Each toggle link of our sheet brake's clamp has an adjusting stud, and this part joins that stud to the crank's rod. Take the rod's axis as datum.

The rod is 8 mm thick and runs in a lined bush, 10 mm outside and 20 mm long, which this part carries. The crank's notch is 21.5 mm wide. With the clamp locked, a frame face lies 7.8 mm behind the axis, and the link hangs forward by 4.5 degrees.

The stud comes from below, square to the rod and on its centre line. It ends 8.8 mm below the axis in a round head, 11 mm across and 3 mm thick. Under that is a neck, 7.5 mm across and 3.7 mm long, then a 13 mm hexagon. A spanner must be able to turn the stud in place.

Locking pushes the stud up with as much as 2.4 kN. Opening pulls it down with under 60 N. Grit and rain; 16,000 a year, eight to a brake.

The stud has to turn freely, push hard and pull lightly. A T-slot does all three: the stud's head bears on the slot's roof, and two lips beneath it take the pull.

Slot and eye run in the same direction, so the part is a slice of an extruded 6061 profile. Sawing and one reamed bore finish it, which suits 16,000 a year. It is 20 mm wide, the bush's length, and has 0.75 mm on each side in the crank's notch.

On the roof, 2,400 N over an 11 mm head is 25 MPa. Between roof and bush 3.8 mm of metal remains. The lips are 3 mm thick, in the stud's 3.7 mm neck, so the hexagon stays outside for the spanner. The slot is 0.4 mm wider than head and neck, and the stud slides in from the side.

The eye's half width is 7.5 mm, because the frame stands only 7.8 mm behind the rod. That leaves 2.5 mm of wall beside the 10 mm bore.

The part in OpenSCAD (millimetres):

```openscad
// Link head, drawn upright, without its lean. The rod's axis runs along x at z = 50, so the origin lies 50 mm below the brief's datum.

$fn = 96;

LUG_WIDTH = 20;
LINK_LENGTH = 50;
ROD_D = 8;
DRY_BUSH_WALL = 1;
LINK_EYE_BORE = ROD_D + 2 * DRY_BUSH_WALL;
LINK_HEAD_WIDTH = 16;
LINK_EYE_RADIUS = 7.5;
STUD_Z = 29.5;  // the underside of the stud's hexagon
STUD_HEX = 5;
STUD_NECK_D = 7.5;
STUD_NECK = 3.7;
STUD_HEAD_D = 11;
STUD_HEAD = 3;
STUD_HEIGHT = STUD_HEX + STUD_NECK + STUD_HEAD;
SLOT_LIP = 3;
SLOT_PLAY = 0.4;
eps = 0.01;

function unit(v) = v / norm(v);

// The arc of radius r that rounds corner p between its neighbours a and b.
function rounded(a, p, b, r) =
    let (
        u = unit(a - p),
        v = unit(b - p),
        h = acos(u * v) / 2,
        c = p + unit(u + v) * r / sin(h),
        start = p + u * r / tan(h) - c,
        from = atan2(start[1], start[0]),
        turn = (u[1] * v[0] - u[0] * v[1] > 0 ? 1 : -1) * (180 - 2 * h),
        steps = max(2, ceil(abs(turn) * $fn / 360))
    )
    [for (i = [0:steps]) c + r * [cos(from + turn * i / steps), sin(from + turn * i / steps)]];

// A polygon whose corners [u, v, radius] are rounded to that radius.
module outline(corners) {
    n = len(corners);
    points = [for (c = corners) [c[0], c[1]]];
    polygon([
        for (i = [0:n - 1])
            each rounded(points[(i + n - 1) % n], points[i], points[(i + 1) % n], corners[i][2])
    ]);
}

// An eye for the crank's rod, and under it a T-slot on whose roof the stud's head bears.
module link_head_section() {
    roof = STUD_Z + STUD_HEIGHT;
    half = LINK_HEAD_WIDTH / 2;
    eye = LINK_EYE_RADIUS;
    depth = STUD_HEAD + SLOT_PLAY + SLOT_LIP;
    neck_w = STUD_NECK_D + SLOT_PLAY;
    head_w = STUD_HEAD_D + SLOT_PLAY;
    head_h = STUD_HEAD + SLOT_PLAY;
    side = [
        [half, roof - depth, 1],
        [half, roof + SLOT_LIP, 2],
        [eye, LINK_LENGTH - 1, 2],
        [eye, LINK_LENGTH + eye, eye - 0.5]
    ];
    difference() {
        outline(concat(side, [for (i = [3:-1:0]) [-side[i][0], side[i][1], side[i][2]]]));
        translate([-neck_w / 2, roof - depth - eps])
            square([neck_w, depth + eps]);
        translate([-head_w / 2, roof - head_h])
            square([head_w, head_h]);
    }
}

difference() {
    rotate([90, 0, 90])
        linear_extrude(height = LUG_WIDTH, center = true)
            link_head_section();
    translate([0, 0, LINK_LENGTH])
        rotate([0, 90, 0])
            cylinder(d = LINK_EYE_BORE, h = LUG_WIDTH + 2 * eps, center = true);
}
```
